Each side neck of a three-neck laboratory flask needs a passage from its upright socket into the round bulb. The datum is the centre of the passage's top end, with x pointing away from the flask's axis and z up.

- Top: fused to a vertical socket shank, 29 mm outside with a 24 mm bore, ending square at z = 0.
- Foot: fused to a flat oval lip on the bulb, 29 mm wide, with a 2.5 mm wall measured square to the passage. Its outer edge runs from x = -15.3, z = -6.8 to x = -0.2, z = -39.3. The lip faces outwards and up, 65° from vertical.
- Both neighbours are borosilicate glass 3.3.
- Full vacuum, -80 to 200 °C, acids and solvents.
- A fitting can pull sideways with 10 N, 47 mm above the top end.
- The shop bends only plain round tube, at no less than 1.5 times its diameter.
- 6,000 a year.

Both ends are fused, so I take the neighbours' glass, borosilicate 3.3, and their 29 mm tube with a 2.5 mm wall. One plain tube then does the whole job.

The tightest bend allowed is 1.5 x 29 = 43.5 mm radius. At that radius a turn of 35° carries the tube from vertical to the bulb's lip. A bend that met the lip square would have to turn 65° and would move the foot much further inwards, so I cut the foot 30° off square instead and accept an oval seal.

The tube is bent in the flame with a 15 mm straight leg, then annealed. A wet diamond wheel makes the oblique cut, which leaves about 7 mm of straight on the outer side and none on the inner.

The side pull acts 86 mm above the lowest edge: 860 N mm over a section modulus of 1,270 mm³ is 0.7 MPa. I allow 7 MPa in lasting tension.

The part in build123d (millimetres):

```python
"""Elbow."""

from math import cos, radians, sin
from build123d import *

WALL = 2.5  # heavy wall for vacuum
SIDE_TUBE_D = 29
SIDE_RIM = 92
NECK_PITCH = 45.5
SIDE_SHANK = 6  # only plain tube can be bent here, so socket and elbow are butt-sealed this far under the seat
ELBOW_R = 1.5 * SIDE_TUBE_D
ELBOW_ANGLE = 35
LEG_LENGTH = 15  # the straight end, before it is cut obliquely
SIDE_SEAM = 43.5  # the oval seal's plane, from the bulb's centre
SIDE_SEAM_ANGLE = 65  # from the centre neck
SOCKET_LENGTH = 41  # the lead-in and the seat, 40 +-1.5 long
SIDE_DEPTH = SOCKET_LENGTH + SIDE_SHANK
ELBOW_TOP = Vector(NECK_PITCH, 0, SIDE_RIM - SIDE_DEPTH)
SEAM_WAY = Vector(sin(radians(SIDE_SEAM_ANGLE)), 0, cos(radians(SIDE_SEAM_ANGLE)))
SEAM_PLANE = Plane(SEAM_WAY * SIDE_SEAM, z_dir=SEAM_WAY)


def bent_tube(inset):
    """The elbow as a solid, hanging from the origin: its outside at inset 0, its bore at inset WALL."""
    with BuildPart() as tube:
        with BuildLine(Plane.XZ) as path:
            bend = JernArc((0, 0), (0, -1), ELBOW_R, -ELBOW_ANGLE)
            PolarLine(bend @ 1, LEG_LENGTH, -90 - ELBOW_ANGLE)
        with BuildSketch():
            Circle(SIDE_TUBE_D / 2 - inset)
        sweep(path=path.line)
    return tube.part


with BuildPart() as elbow:
    add(bent_tube(0))
    add(bent_tube(WALL), mode=Mode.SUBTRACT)
    split(bisect_by=Plane(SEAM_PLANE.origin - ELBOW_TOP, z_dir=SEAM_WAY))

result = elbow.part
```
